Two radiator banks hang side by side on a transformer's tank, 670 mm apart, and a steel angle joins their outer ends so that they do not swing against each other in transport; this part links a bank's pipe to that angle. From the pipe's axis, the pipe's surface lies at 57 mm, the angle's near leg at 70 mm, and the 13.5 mm hole for its M12 bolt at 110 mm, in a 6 mm leg that stands square to the pipe. A filled bank of about 480 kg has four supports, so a 1 g jolt puts 480 × 9.81/4 = 1.2 kN on the bolt in any level direction, outdoors; 600 a year.

The bolt sits 53 mm off the pipe, so this is a short cantilever, and a flat plate welded upright on the pipe does the job. I laser-cut it from 10 mm steel, 50 mm wide, and it is galvanised with the bank.

Its foot is cut to the pipe's 114.3 mm circle and fits without packing. The edges of that saddle lie 59 mm from the bolt. A 1.2 kN pull along the angle bends the plate in its strong direction: 1200 × 59/(10 × 50²/6) = 17 MPa. Along the pipe it bends the weak way, 1200 × 59/(50 × 10²/6) = 85 MPa, little over a third of yield. At 5 mm thick that would be 340 MPa, and the plate would bend for good.

The 13.5 mm hole has 22 mm of plate from its centre to the end. The outer corners are rounded to 8 mm.

CAD program (OpenSCAD, mm):

```openscad
// Header tab.

$fn = 96;

CLEAR_12 = 13.5;
HEADER_D = 114.3;
TIE_RISE = 70;
TIE_BOLT = 40;
TAB_T = 10;
TAB_W = 50;
TAB_R = 8;

bolt_y = TIE_RISE + TIE_BOLT;
top_y = bolt_y + 22;

// A plate standing on the x axis, its top corners rounded.
module outline() {
    hull() {
        translate([-TAB_W / 2, 0])
            square([TAB_W, top_y - TAB_R]);
        for (side = [-1, 1])
            translate([side * (TAB_W / 2 - TAB_R), top_y - TAB_R])
                circle(r = TAB_R);
    }
}

module tab() {
    translate([0, 0, -TAB_T])
        linear_extrude(height = TAB_T)
            difference() {
                outline();
                circle(d = HEADER_D, $fn = 360);
                translate([0, bolt_y])
                    circle(d = CLEAR_12);
            }
}

tab();
```
